This plate joins the robot's packing head to its tool flange. Datum is the tool axis, in mm.

From above comes a rotary feed-through with an 80 mm spigot. Six M10 screws on 125 go up through your plate and the feed-through into the flange. Two 10 mm dowels at (0, ±62.5) are pressed into your plate and stand up into the feed-through. The head hangs in two halves on beams 30 wide. They lie under the plate at x = ±140, from |y| = 32 outward, and their outer faces must end flush with yours. M8 screws come down at (±140, ±100). Brackets grip the plate's two long edges with M6 screws at y = ±52 and ±148. A second plate, 310 by 340, lies on top. A valve box needs M6 threads at (−30, 160) and (90, 160), and hoses are tied underneath at (111, ±60).

Head and jugs are 110 kg, half of it centred at y = 198 on each side; double that for acceleration. 300 a year.

The plate is flat, and its weight comes off the payload, so I take aluminium 6061-T6, cut by laser, then drilled, reamed and tapped. The laser leaves the centre bore 2 mm small, as it can't be trusted with a gap of 0.2 round the spigot at this thickness. The bore is milled to size in the set-up that reams the dowel holes.

It measures 310 by 340, which puts its long edges at x = ±155, flush with the beams. Each half of the head bends it with 55 × 9.81 × 0.198 × 2 = 214 N m. The weakest line runs through the middle, where the bore and two screw holes leave 208 of width. At 15 thick that gives 27 MPa, even without help from the plate on top. The thickness also leaves metal round the M6 threads that go 13 deep into the edges.

The centre bore is 80.4, clear of the spigot, because the two reamed 10 mm dowel holes do the locating. The M10 holes have 1 mm of play for the same reason, and the M8 holes have it so that the brackets can draw the beams flush. Each hose tie gets a pair of 6 mm holes, 18 apart, and the valve box two M6 threads. Powder coating finishes it, but only where nothing is clamped: paint creeps under load, and the screws that carry the head would work loose. So the top face, the long edges, the strips over the beams and a ring of 20 round each M10 hole are masked, and the bore, the reamed holes and the threads are plugged.

The part in FreeCAD (millimetres):

```python
"""Adapter plate."""

import FreeCAD as App
import Part
from FreeCAD import Vector
from math import cos, radians, sin, tan

PITCH = {3: 0.5, 4: 0.7, 5: 0.8, 6: 1, 8: 1.25, 10: 1.5, 12: 1.75, 16: 2}  # ISO 261 coarse


def polar(r, angle, centre=(0, 0)):
    return centre[0] + r * cos(radians(angle)), centre[1] + r * sin(radians(angle))


def circle(d, count, start=0, centre=(0, 0)):
    return [polar(d / 2, start + 360 * k / count, centre) for k in range(count)]


def four(x, y, centre=(0, 0)):
    return [(centre[0] + i * x, centre[1] + j * y) for i, j in ((1, 1), (-1, 1), (-1, -1), (1, -1))]


FLANGE_BORE = 80
TOOL_BOLTS = circle(125, 6)
HEAD_DOWELS = circle(125, 2, 90)
DOWEL = (10, 20)
ADAPTER = (310, 340, 15)
BEAM_X = 140
CARRIER_Y = 198
POST_Y = 98
POSTS_Y = [c * CARRIER_Y + p * POST_Y for c in (-1, 1) for p in (-1, 1)]
BRACKETS_Y = [y + s * 48 for y in POSTS_Y[1:3] for s in (-1, 1)]
HOSE_TIES, TIE_HOLES = [(111, 60), (111, -60)], 18
VALVE_BOX_AT = (30, 226)
VALVE_BOX_SCREWS = [(x, y - VALVE_BOX_AT[1]) for x in (-60, 60) for y in (160, POSTS_Y[-1] - 4)]


def through(x, y, d):
    """A cutter for a hole through the plate."""
    return Part.makeCylinder(d / 2, ADAPTER[2] + 2, Vector(x, y, -1))


def tap(at, out, d, depth):
    """A cutter for a blind tapped hole: its mouth and the way out of the metal."""
    pilot, deep = round(d - PITCH[d], 1), depth + 3 * PITCH[d]
    thread = Part.makeCylinder(d / 2, depth + 1, at + out, -out)
    drilled = Part.makeCylinder(pilot / 2, deep, at, -out)
    tip = Part.makeCone(pilot / 2, 0, pilot / 2 / tan(radians(70)), at - out * deep, -out)
    return thread.multiFuse([drilled, tip])


VALVE_BOX_PLACES = [(VALVE_BOX_AT[0] + x, VALVE_BOX_AT[1] + y) for x, y in VALVE_BOX_SCREWS]
ADAPTER_HOLES = [
    ([(0, 0)], FLANGE_BORE + 0.4),
    (TOOL_BOLTS, 11),
    (HEAD_DOWELS, DOWEL[0]),
    (four(BEAM_X, POSTS_Y[2]), 9),
    (VALVE_BOX_PLACES[::2], 6),
    ([p for at in HOSE_TIES for p in circle(TIE_HOLES, 2, 0, at)], 6),
]

part = Part.makeBox(*ADAPTER, Vector(-ADAPTER[0] / 2, -ADAPTER[1] / 2, 0))
corners = [e for e in part.Edges if abs(e.CenterOfMass.z - ADAPTER[2] / 2) < 0.01]
part = part.makeFillet(3, corners)

cutters = [through(x, y, d) for places, d in ADAPTER_HOLES for x, y in places]
cutters += [tap(Vector(s * ADAPTER[0] / 2, y, ADAPTER[2] / 2), Vector(s, 0, 0), 6, 13) for s in (1, -1) for y in BRACKETS_Y]

result = part.cut(cutters).removeSplitter()
Part.show(result)
```
